A string runs over a small pulley beside a mounting plate on a contest robot. This part is the pulley's axle and holds it at the right distance from the plate.

- The pulley is acetal, 8 mm wide, with a 6 mm bore. It must turn freely.
- The middle of its groove has to be 14.5 mm from the plate's face.
- An M4 bolt passes through plate, this part and a washer of 9 mm outside diameter. Tightening it must not clamp the pulley.
- String tension is up to 60 N. One run leaves straight down, the other 23 degrees above the horizontal.
- Slow, occasional turning, indoors, without lubrication.
- One a year.

Clamping the bolt without clamping the pulley calls for a stepped sleeve, slightly longer than the pulley is wide. I turn it from aluminium 6061-T6 bar.

The journal is 5.9 mm in diameter and 8.4 mm long, which gives the pulley 0.1 mm of play in the bore and 0.4 mm sideways. The shoulder is 9 mm in diameter and 14.5 − 4.2 = 10.3 mm long, which puts the groove in line. The bore is 4.2 mm for the bolt, and a 0.3 mm chamfer leads the pulley on.

The two string runs add up to about 66 N on the pulley, or 66 x 14.5 = 957 N mm at the plate. To keep the 9 mm foot from lifting, the bolt must clamp with about 700 N, which an M4 gives easily. That presses the journal's chamfered end with 700/8.2 = 85 MPa, well within the alloy's yield strength of about 240 MPa. The usual 3 N m for an M4 is too much here: it clamps with about 3/(0.2 x 0.004) = 3750 N, or 457 MPa, which crushes that end and eats into the pulley's sideways play. So I tighten the bolt with only 1 N m beyond the drag of its lock nut, which gives about 1250 N and 152 MPa.

CAD program (build123d, mm):

```python
"""Side sleeve."""

from build123d import *

SECTION = 20
WIDTH = 300
INNER_X = WIDTH / 2 - SECTION
BRACKET_T = 3
SIDE_PULLEY_X = 112.5
SLEEVE_D, JOURNAL_D, JOURNAL, SLEEVE_BORE = 9, 5.9, 8.4, 4.2
SIDE_SLEEVE = INNER_X - BRACKET_T - SIDE_PULLEY_X - JOURNAL / 2
shoulder = SIDE_SLEEVE

end, r, j = shoulder + JOURNAL, SLEEVE_D / 2, JOURNAL_D / 2
with BuildPart() as part:
    with BuildSketch(Plane.XZ):
        Polygon((SLEEVE_BORE / 2, 0), (r, 0), (r, shoulder), (j, shoulder), (j, end - 0.3), (j - 0.3, end), (SLEEVE_BORE / 2, end), align=None)
    revolve(axis=Axis.Z)

result = part.part
```
